- The flat sides of a thin-shelled bow dent when someone carries the boat by them. This part ties the two sides together, level.
- Underside 70 mm below the deck's top; it spans from station 104 to 292 (mm aft of the stem).
- Both hull sides: the part follows their inner faces and is bonded to them. The bow tapers from roughly 200 mm wide aft to under 60 mm forward.
- Frames 6 mm thick stand at both ends. The fore one has a notch 10.4 wide and 3.1 high on the centre line, cut in its lower edge and open below; the aft one has two mortises 10.4 wide and 4.5 high, 84 mm off the centre line.
- Five upright tubes, 18 mm across, pass through at stations 124, 162, 200, 238 and 276.
- Load: a palm's push of 90 N on either side.
- Damp air and some salt water; drains freely.
- 10 a year.

A push on one side should go straight across to the other, so the part is a row of struts in one sheet. I laser it from 3 mm three-ply birch plywood, with the face grain across the boat, and varnish it.

A rim about 14 mm wide follows each side of the hull. At each of the three middle tubes a strut 10 mm wide runs across; at the end ones the sheet is solid as far as the frame, 25 mm wide fore and 21 mm aft. A band 28 mm wide along the centre line joins them round the tube holes. Between the struts are eight windows with 3 mm corners, which save weight and let water through. One strut alone would see 90 / (10 × 3) = 3 MPa, but so thin a strip buckles long before it crushes. The longest 10 mm strut, at station 238, is about 159 mm from side to side, and its I is 10 × 3³ / 12 = 22.5 mm⁴. With the face grain across the boat (E about 16 GPa) and hinged ends it bears π² × 16,000 × 22.5 / 159² = 140 N, enough for the 90 N. With the grain fore and aft (about 1 GPa) it would bear only 9 N, so the sheet mustn't be turned on the laser to save wood.

The tube holes are 19 mm, half a millimetre clear all round, so the web doesn't fight the tubes' own seats. One tenon forward and two aft, each 10 mm wide and 6 mm long, pass through the frames' thickness. The aft two lie on the floors of their mortises; the fore notch is open below, so I tape that tenon up into it to hold the web level while the glue sets.

CAD program (FreeCAD, mm):

```python
"""Bow web. Tenoned into the first two frames; a strut crosses it at each upright tube.

x is the station, aft of the stem; z = 0 is the web's underside, 70 below the deck's top.
"""

import FreeCAD as App
import Part
from FreeCAD import Vector

LOA, DEPTH = 1200, 600
DECK_SLOPE = 3  # the deck falls aft; the waterline is level, 410 above the keel's foot
AFLOAT = App.Placement(Vector(0, 0, DEPTH), App.Rotation(Vector(0, 1, 0), DECK_SLOPE))
SKIN = 0.5
LAMINATE, TRANSOM_T = 0.8, 2
GLUE = 0.1  # bond line
SHELL = SKIN + GLUE + LAMINATE
LAP = 5  # the lines run so far past the centre plane, where each half is trimmed
LINES = [
    (625, -22, 790, 1715, 178, 0.29),
    (560, 8, 790, 1715, 175, 0.29),
    (505, 34, 790, 1680, 172, 0.29),
    (462, 55, 780, 1560, 164, 0.29),
    (430, 70, 755, 1370, 150, 0.30),
    (406, 82, 720, 1195, 133, 0.31),
    (385, 93, 685, 1095, 111, 0.30),
    (365, 124, 650, 1012, 85, 0.28),
    (345, 190, 605, 940, 61, 0.22),
    (320, 262, 565, 888, 45, 0.13),
    (285, 314, 545, 864, 38, 0.05),
    (235, 354, 552, 856, 35, 0.01),
    (170, 397, 572, 856, 34, 0),
    (105, 440, 600, 856, 33, 0),
    (55, 473, 622, 856, 32, 0),
    (22, 494, 636, 856, 31, 0),
    (6, 506, 644, 856, 23, 0),
    (0.7, 511, 647, 856, 9, 0),
    (-0.4, 514, 649, 856, -4, 0),
]
BALLAST_Z = -473  # the top of its 1.33 litres
PLY = 6
FLOOR_Z = -130  # the ledge in the three middle frames
FRAMES = [(98, -70, None), (292, -225, FLOOR_Z), (519, BALLAST_Z, FLOOR_Z), (836, -240, FLOOR_Z), (1050, -160, -130), (LOA - TRANSOM_T - PLY, -200, -100)]
WEB_T = 3
BOW_WEB_Z, BOW_WEB_RIM, BOW_WEB_TENON, BOW_WEB_TENON_Y = FRAMES[0][1], 14, 10, 84
MAST_X, STEP_PITCH = 504, 38
STEPS = [MAST_X - STEP_PITCH * k for k in range(11)] + [MAST_X - STEP_PITCH * (k + 0.5) for k in range(3)]  # the three half steps
TUBE_D = 18
POTTING = 0.5  # here, the clearance all round each tube


def closed(edges):
    """A face from edges in order, joined end to start by straight lines."""
    outline = []
    for a, b in zip(edges, edges[1:] + edges[:1]):
        outline.append(a)
        p, q = a.Vertexes[-1].Point, b.Vertexes[0].Point
        if (p - q).Length > 0.001:
            outline.append(Part.makeLine(p, q))
    return Part.Face(Part.Wire(outline))


def faired(rows, v):
    """The row at v on a fair curve that the rows steer."""
    k = min(max(int(v), 0), len(rows) - 2)
    t = v - k
    before = rows[k - 1] if k else [2 * a - b for a, b in zip(rows[0], rows[1])]
    after = rows[k + 2] if k + 2 < len(rows) else [2 * a - b for a, b in zip(rows[-1], rows[-2])]
    weights = ((1 - t) ** 3 / 6, (3 * t**3 - 6 * t * t + 4) / 6, (-3 * t**3 + 3 * t * t + 3 * t + 1) / 6, t**3 / 6)
    return [sum(w * x for w, x in zip(weights, column)) for column in zip(before, rows[k], rows[k + 1], after)]


def hull_point(u, v):
    """The skin on level line v, from u = 0 at its fore end to 1 at its aft end."""
    z, fore, widest, aft, half, entry = faired(LINES, v)
    run = (8 * (widest - fore) / (aft - fore) - 1) / 3 - entry
    along = 3 * entry * u * (1 - u) ** 2 + 3 * run * u * u * (1 - u) + u**3
    return Vector(fore + (aft - fore) * along, 4 * (half + LAP) * u * (1 - u) - LAP, z)


def under_skin(u, v, depth):
    p, step = hull_point(u, v), 0.001
    normal = (hull_point(u + step, v) - p).cross(hull_point(u, v + step) - p)
    normal.normalize()
    return p - normal * depth


def half_breadth(x, z, depth):
    """From the centre plane to the hull's starboard side, that far under its skin."""
    target = AFLOAT.multVec(Vector(x, 0, z))
    u, v, step = 0.1, 1.5, 0.001
    for _ in range(12):
        p = under_skin(u, v, depth)
        du = (under_skin(u + step, v, depth) - p) * (1 / step)
        dv = (under_skin(u, v + step, depth) - p) * (1 / step)
        miss = target - p
        det = du.x * dv.z - dv.x * du.z
        u += (miss.x * dv.z - dv.x * miss.z) / det
        v += (du.x * miss.z - miss.x * du.z) / det
    return under_skin(u, v, depth).y


def level_line(z, fore, aft, depth):
    """Points along the hull's starboard side at height z, laid flat."""
    count = int((aft - fore) / 12) + 4
    stations = [fore + (aft - fore) * k / count for k in range(count + 1)]
    return [Vector(x, half_breadth(x, z, depth), 0) for x in stations]


def spline(points):
    curve = Part.BSplineCurve()
    curve.interpolate(points)
    return curve


def touch(curve, x, radius):
    """Where a circle centred at station x touches the curve from inboard: parameter, point and centre."""
    t = (curve.FirstParameter + curve.LastParameter) / 2
    for _ in range(20):
        p, along = curve.getD1(t)
        inboard = Vector(along.y, -along.x, 0)
        inboard.normalize()
        centre = p + inboard * radius
        t += (x - centre.x) / along.x
    return t, p, centre


def corner(start, centre, end):
    """The short arc from start to end."""
    out = (start - centre) + (end - centre)
    out.normalize()
    return Part.Arc(start, centre + out * (start - centre).Length, end).toShape()


def window_face(near, far, inner, radius):
    """The starboard window between two struts, with its corners rounded."""
    rim = spline(level_line(BOW_WEB_Z, near, far, SHELL + BOW_WEB_RIM))
    t0, p0, c0 = touch(rim, near + radius, radius)
    t1, p1, c1 = touch(rim, far - radius, radius)
    y = inner + radius
    return closed([
        rim.toShape(t0, t1),
        corner(p1, c1, Vector(far, c1.y, 0)),
        corner(Vector(far, y, 0), Vector(far - radius, y, 0), Vector(far - radius, inner, 0)),
        corner(Vector(near + radius, inner, 0), Vector(near + radius, y, 0), Vector(near, y, 0)),
        corner(Vector(near, c0.y, 0), c0, p0),
    ])


fore, aft = FRAMES[0][0] + PLY, FRAMES[1][0]
tubes, strut = sorted(x for x in STEPS if x < aft), 10

side = level_line(BOW_WEB_Z, fore, aft, SHELL + 2 * GLUE)
port = [Vector(p.x, -p.y, 0) for p in side[::-1]]
web = closed([spline(side).toShape(), spline(port).toShape()]).extrude(Vector(0, 0, WEB_T))
tenons = [
    Part.makeBox(2 * PLY, BOW_WEB_TENON, WEB_T, Vector(x - PLY, y - BOW_WEB_TENON / 2, 0))
    for x, y in [(fore, 0), (aft, -BOW_WEB_TENON_Y), (aft, BOW_WEB_TENON_Y)]
]
web = web.multiFuse(tenons).removeSplitter()

openings = []
for near, far in zip(tubes, tubes[1:]):
    window = window_face(near + strut / 2, far - strut / 2, (TUBE_D + strut) / 2, 3).extrude(Vector(0, 0, WEB_T))
    openings += [window, window.mirror(Vector(0, 0, 0), Vector(0, 1, 0))]
for x in tubes:
    openings.append(Part.makeCylinder(TUBE_D / 2 + POTTING, WEB_T, Vector(x, 0, 0)))

for opening in openings:
    web = web.cut(opening)

result = web
Part.show(result)
```
